In a dry slip clutch on a robot's motor shaft, a friction lining of 24.2 to 29 mm diameter drags round with 0.58 N m whenever the clutch slips, and behind it sit a disc spring and the nut that sets the torque. This part goes between lining and spring, so that the drag can't turn the nut, and passes on the spring's 105 N, which presses near 25 mm diameter. The hub is 24 mm in diameter and has one lengthwise groove, 2.2 mm wide with a round bottom, 10.9 mm from the axis at its deepest; 4,000 a year.

The drag has to go into the hub, and the groove is there for it. So this is a flat ring with one tab pointing inward. The tab is a 2 mm circle centred 12 mm from the axis. It has 0.2 mm of play across the groove and stays 0.1 mm off the bottom, so the washer can follow the spring along the hub.

At about 12 mm from the axis, where the tab meets the groove, 0.58 N m becomes 48 N. The tab's root is 2 × 0.5 mm, which gives 48 MPa in shear, so 0.5 mm sheet is enough.

The ring covers the lining, from 24.2 to 29 mm, and keeps the spring's narrow edge from digging into it. The shape is flat, so it is laser cut and tumbled to take off the burrs. Stainless 304 needs no coating, which could rub off onto the lining.

The part in build123d (millimetres):

```python
"""Clutch washer. Its tab keeps the lining's drag from the disc spring and the nut."""

from build123d import *

SHIM = 0.5
BRAKE_ROOT = 29
CLUTCH_SEAT = 24
CLUTCH_PLAY = 0.2
CLUTCH_TAB = 2.2
TAB_AT = (1.1 - CLUTCH_SEAT / 2 - CLUTCH_TAB, 0)  # middle of the 4.4 long slot that cuts the hub's groove 1.1 deep; the tab's centre lies 1.1 nearer the axis

with BuildPart() as p:
    with BuildSketch():
        Circle(BRAKE_ROOT / 2)
        Circle((CLUTCH_SEAT + CLUTCH_PLAY) / 2, mode=Mode.SUBTRACT)
        with Locations((TAB_AT[0] + CLUTCH_TAB / 2, 0)):
            Circle((CLUTCH_TAB - CLUTCH_PLAY) / 2)
    extrude(amount=SHIM)

result = p.part
```
